A bundle of loose wires comes up the middle of a robot's forearm and twists by ±270° as the forearm rolls. Where the twist ends, the bundle must be tied down so that the wires beyond it lie still. Design the support for that tie.

The only place to fix it is the inside of the right cheek. There are two M3 threads, 8 mm apart across the forearm. From the point midway between them:
- the tie belongs about 38 mm out from the wall;
- the bundle is 7 mm thick and leaves straight away from the wall there, with its axis 4 mm toward the wrist.

The screws are driven from the opposite side of the forearm, square to the wall, before the wires go in. Reckon with a pull of 5 N on the tie in any direction. The wires are thinly insulated and greased. We build 1,500 forearms a year.

The tie stands well off the wall and the pull is small, so a bent strip is enough: DC01, 1.5 mm thick and 16 mm wide, laser cut, tumbled, bent once and zinc plated.

The foot has two 3.4 mm holes. The upright stands beyond them on the wrist's side, with its near face 7.5 mm from the screws' line. That leaves a straight way for the driver, and puts the 7 mm bundle against the upright with its axis at 4 mm, as asked.

The upright is 43 mm high. Two notches, 4 mm long and 4 mm deep, face each other 4.5 mm below its tip. They hold the tie 38.5 mm from the wall, so it can't slip off, and leave a neck 8 mm wide.

At the bend, 5 N × 38.5 mm on a section of 16 × 1.5 mm (6 mm³) gives 32 MPa, well within mild steel. The bend has an inside radius of 1.5 mm.

Edges left as the laser cuts them are sharp, and at the tip and the notches they can chafe through the wires' thin insulation as the bundle twists. So the blanks are tumbled before they are bent and plated, until the edges all along the outline are rounded to 0.3 mm. This takes ceramic chips with points that reach into the 4 mm notches; of the outline, the edges there round slowest, so the radius is checked there. The screw holes may stay sharper, as no wire touches them. The rounding is a note for the drawing, and the model keeps the edges square.

The model, in FreeCAD:

```python
"""Forearm tie bracket."""

import math

import FreeCAD as App
import Part
from FreeCAD import Vector

LEFT, RIGHT = 1, -1
CLEARANCE = {2.5: 2.9, 3: 3.4, 4: 4.5, 5: 5.5, 6: 6.6, 10: 11}

face = ((-5, 0), (9, 0), (9, 43))  # the one that is screwed down, and on round the bends
t = 1.5

STRIP_WIDTH, STRIP_SCREWS = 16, ((0, 4), (0, -4))
STRIP_NOTCH = (4.5, 4, 4)  # from the tip, length, depth
# Note for the drawing: all edges of the outline rounded to 0.3, by tumbling the blank before it is bent and plated; not modelled

(start_x, _), (bend_x, _), (_, tip_z) = face
outer, inner = 2 * t, t
center_x, center_z = bend_x - outer, outer


def at(x, z):
    return Vector(x, -STRIP_WIDTH / 2, z)


def bend(radius):
    middle = at(center_x + radius * math.sqrt(0.5), center_z - radius * math.sqrt(0.5))
    return Part.Arc(at(center_x, center_z - radius), middle, at(center_x + radius, center_z)).toShape()


section = Part.Wire([
    Part.makeLine(at(start_x, 0), at(center_x, 0)),
    bend(outer),
    Part.makeLine(at(bend_x, center_z), at(bend_x, tip_z)),
    Part.makeLine(at(bend_x, tip_z), at(bend_x - t, tip_z)),
    Part.makeLine(at(bend_x - t, tip_z), at(bend_x - t, center_z)),
    bend(inner),
    Part.makeLine(at(center_x, t), at(start_x, t)),
    Part.makeLine(at(start_x, t), at(start_x, 0)),
])
bracket = Part.Face(section).extrude(Vector(0, STRIP_WIDTH, 0))

from_tip, length, depth = STRIP_NOTCH
width = 2 * depth
for side in (LEFT, RIGHT):
    corner = Vector(bend_x - 2 * t, side * STRIP_WIDTH / 2 - width / 2, tip_z - from_tip - length / 2)
    bracket = bracket.cut(Part.makeBox(4 * t, width, length, corner))

for x, y in STRIP_SCREWS:
    bracket = bracket.cut(Part.makeCylinder(CLEARANCE[3] / 2, 3 * t, Vector(x, y, -t)))

result = bracket
Part.show(result)
```
